Design the front bumper of a 34.5 kg inspection rover. It meets obstacles before the plastic nose does, and people will also lift the front end by it: 220 N upward at its foremost edge when the rover is laden. It lies on the level leg of an angle, 120 mm long and 4 mm thick, that stands out 30 mm from the chassis' front wall. Taking that wall at mid-width and the leg's upper face as datum, M5 x 12 screws come up from below at x = ±47, 11 and 23 mm ahead of the wall. The nose starts 22 mm above the leg and reaches 66 mm forward at x = ±42 and 76 mm at x = ±117; its sides lie at x = ±144. The front motors' plugs, 15 mm thick, stand out 26 mm from the wall at x = ±72, with their middle 10 mm above the leg, and their leads bow down about 60 mm ahead of the wall. The tyres begin at x = ±184 and reach 132 mm forward; they should meet steps first. The place is wet and gritty. The yearly need is 25.

Lifting decides the section. The front edge stands 103 mm ahead of the wall and 80 mm ahead of the outer screws, so 220 N gives 18 N m there. Two legs, each 20 mm wide and 8 mm thick less a 5 mm hole, carry it at about 60 MPa, which is low for 6061-T6. The 8 mm also gives the M5 screws their thread directly in the plate, so no nuts are needed.

The plate is 292 mm wide. Over that width it stays ahead of the nose, and its front edge lies 29 mm behind the tyres' front. The nose is 288 mm wide, so tips at x = ±133 would leave 11 mm of it unguarded on each side. They reach x = ±146 instead, which still leaves 38 mm to each tyre.

It is a flat profile, so I have it laser-cut from plate. The mill then puts a 2 mm chamfer on the upper outer edge, where cables touch it, and the four holes are tapped in a jig. A central window and two curved slits lighten it. Fingers that lift the rover bear on the lower front edge and on the window's edges, which the laser leaves sharp. So the mill also puts a 1 mm chamfer all round the plate's lower edge, and on the window's edges above and below. Powder coating protects it from wet grit.

CAD program (CadQuery, mm):

```python
"""Bumper. The chassis' front wall lies on y = -180, forward is -y, and the angle's leg lies under z = 0."""

import cadquery as cq

TUB_Y = 180
BUMPER_T = 8
BUMPER_EDGE, GRIP_EDGE = 2, 1  # chamfers: where cables touch, and where fingers lift
BUMPER_SCREWS = [(x, y) for x in (47, -47) for y in (-191, -203)]


def plate(points, t):
    """A plate on z = 0 through (x, y, corner radius)."""
    body = cq.Workplane("XY").polyline([p[:2] for p in points]).close().extrude(t)
    for x, y, r in points:
        body = body.edges(cq.selectors.NearestToPointSelector((x, y, t / 2))).fillet(r)
    return body


def both_sides(half):
    """A symmetric outline from its half on +x."""
    return [*half, *[(-p[0], *p[1:]) for p in reversed(half)]]


BUMPER_OUTLINE = both_sides([(44, -283, 10), (79, -271, 10), (146, -269, 2.5), (146, -262, 2.5), (100, -246, 6), (57, -246, 5), (57, -TUB_Y - 3, 3), (37, -TUB_Y - 3, 3), (37, -240, 5)])  # the nose's sides lie at x = 144
BUMPER_WINDOW = both_sides([(31, -274, 3), (44, -253, 3)])
BUMPER_SLIT, BUMPER_SLIT_W = [(57, -267), (74, -259.5), (94, -258)], 6


def bumper_slit():
    """The cutter for the slit on +x."""
    path = cq.Wire.makePolygon([cq.Vector(x, y, 0) for x, y in BUMPER_SLIT]).fillet(20)
    rim = path.offset2D(BUMPER_SLIT_W / 2)[0]
    return cq.Workplane(obj=cq.Solid.extrudeLinear(rim, [], cq.Vector(0, 0, BUMPER_T)))


# the window's edges, below and above
(_, front, _), (side, back, _) = BUMPER_WINDOW[:2]
on_window = cq.selectors.BoxSelector((-side, front - 1, -1), (side, back + 1, BUMPER_T + 1))

slit = bumper_slit()
screws = cq.Workplane("XY").pushPoints(BUMPER_SCREWS).circle(5 / 2).extrude(BUMPER_T)

result = (
    plate(BUMPER_OUTLINE, BUMPER_T)
    .faces(">Z").edges().chamfer(BUMPER_EDGE)
    .faces("<Z").edges().chamfer(GRIP_EDGE)
    .cut(slit)
    .cut(slit.mirror("YZ"))
    .cut(plate(BUMPER_WINDOW, BUMPER_T))
    .faces("<Z or >Z").edges(on_window).chamfer(GRIP_EDGE)
    .cut(screws)
)
```
